- Guides a hatch's sprung bolt on a hand-launched drone, and takes the spring's push.
- Datum: the hatch's flat underside is z = 0; x = 0 is the middle of the bolt's thumb piece at rest, and x points at the hatch's edge.
- Glue face on the hatch: x −32 to 11, 14 mm wide.
- Bolt: 6 mm wide, 3.6 mm high, its top 0.2 mm under the hatch, its rear end at x = −15. It slides back 4 mm; the hatch's slot ends the stroke.
- The bolt's beak hangs down from x = 15.5 at rest, so nothing may stand ahead of x = 11.5.
- Spring: 3.4 mm outside, from x = −30 to the bolt; 4 N at rest, 8 N drawn back.
- A lifting hatch pushes the bolt's nose down with up to 5 N.
- Outdoors, dusty. Two per drone, 200 a year.

The hatch already makes the roof, so this can be an open trough, which prints in PETG on its floor without support. It measures 43 x 12 x 5.2 mm.

The bolt's channel is 6.6 mm wide and 4.0 mm deep: 0.3 mm of play at each side and 0.2 mm above and below. It guides the bolt over 26 mm, from x = −15 to the front end at 11. That long grip keeps the bolt from tilting when its nose is pushed down. The front end stays 0.5 mm clear of the beak when the bolt is drawn back.

Behind the bolt the channel narrows to 4.0 mm, which keeps the spring in line. The shoulder stands at x = −19.5, half a millimetre behind the bolt's last position, so it never becomes the stop. A 2 mm rear wall takes the 8 N, and the sides, 2.7 mm thick, give the glue its area. The two rear corners are rounded to 2 mm.

The model, in OpenSCAD:

```openscad
// Latch case.

$fn = 96;

RIB = 1.2;
FIT = 0.3;
BOLT = [6, 3.6];
BOLT_TRAVEL = 4;
SPRING_X = [-30, -15];
SPRING_D = 3.4;

WIDTH = 12;
FRONT = 11;
BACK = SPRING_X[0] - 2;
CORNER_R = 2;
FLOOR = -BOLT[1] - 0.4;
BOLT_BACK = SPRING_X[1] - BOLT_TRAVEL - 0.5;
eps = 1;

module block(xs, ys, zs) {
    translate([xs[0], ys[0], zs[0]])
        cube([xs[1] - xs[0], ys[1] - ys[0], zs[1] - zs[0]]);
}

function about(size, centre = 0) = [centre - size / 2, centre + size / 2];

// Plan of the case, rounded at the closed end
module outline() {
    hull() {
        for (y = about(WIDTH - 2 * CORNER_R))
            translate([BACK + CORNER_R, y])
                circle(r = CORNER_R);
        translate([BACK + CORNER_R, -WIDTH / 2])
            square([FRONT - BACK - CORNER_R, WIDTH]);
    }
}

difference() {
    translate([0, 0, FLOOR - RIB])
        linear_extrude(height = RIB - FLOOR)
            outline();

    // Bolt channel, open at the front
    block([BOLT_BACK, FRONT + eps], about(BOLT[0] + 2 * FIT), [FLOOR, eps]);

    // Spring channel
    block([SPRING_X[0], 0], about(SPRING_D + 2 * FIT), [FLOOR, eps]);
}
```
